- Keeps glue drips out of a table axis whose drive and rails lie in a long trough.
- Datum: the trough's centre line and its rail seats.
- The trough's opening is 108 mm wide, between walls whose tops stand 36 mm up and fall away outward.
- End plates carry the cover 47 mm up. Their M4 threads are 290 mm either side of the middle and 35 mm either side of the centre line; their outer faces are 590 mm apart.
- The moving saddle reaches round the cover: its bridge passes underneath, 45 mm up, its arms rise 63 mm from the centre line, and the table's underside is 62 mm up.
- A tool or hand resting on the middle with 20 N must not press it onto the saddle.
- Wiped with solvent; 200 a year.

Only the two ends can hold this strip, because the saddle passes under and beside everything between them. Stiffness over 580 mm therefore sets the thickness, with 2 mm of room below.

At 4.76 mm the strip's own 9 N sag it 0.3 mm and the 20 N add 1.1 mm, so it stays clear. A 3 mm sheet would bend about 4 mm under the same 20 N and rub.

It is 122 mm wide. That covers the 108 mm opening with 7 mm over at each edge, so drips fall on the sloping wall tops and run outward, and it leaves 2 mm to the saddle's arms. Its 590 mm length ends flush with the end plates.

A flat 5052 plate does this without folds: turned down they would foul the saddle, and turned up they would keep the drips from running off. It is laser-cut, with four drilled 4.5 mm holes, edges broken 0.3 mm by hand and an anodised surface that can be wiped.

CAD program (CadQuery, mm):

```python
"""Y cover. X runs along the trough from its middle, Y across from its centre line; z = 0 is the cover's underside, 47 mm above the rail seats."""

import cadquery as cq


def grid(first, second):
    return [(a, b) for a in first for b in second]


def pair(half, middle=0):
    return (middle - half, middle + half)


PLATE = 4.76
CLEAR = {3: 3.4, 4: 4.5, 5: 5.5, 6: 6.6, 8: 9}
EDGE_BREAK = 0.3  # on cut edges of pieces that are too long to tumble
END_T = 10
COVER_T = PLATE
Y_HALF = 285
Y_COVER_V = 61
Y_COVER_SCREW_V = pair(35)


def break_edges(sheet):
    """Chamfers a sheet's outline, windows and vents on both faces. Round holes stay square for their screws, studs and clinch nuts."""
    return sheet.faces("<Z or >Z").edges().filter(lambda edge: not edge.IsClosed()).chamfer(EDGE_BREAK)


cover = (
    cq.Workplane("XY")
    .rect(2 * (Y_HALF + END_T), 2 * Y_COVER_V)
    .extrude(COVER_T)
    .edges("|Z")
    .fillet(2)
    .faces(">Z")
    .workplane(origin=(0, 0, 0))
    .pushPoints(grid(pair(Y_HALF + END_T / 2), Y_COVER_SCREW_V))
    .hole(CLEAR[4])
)

result = break_edges(cover)
```
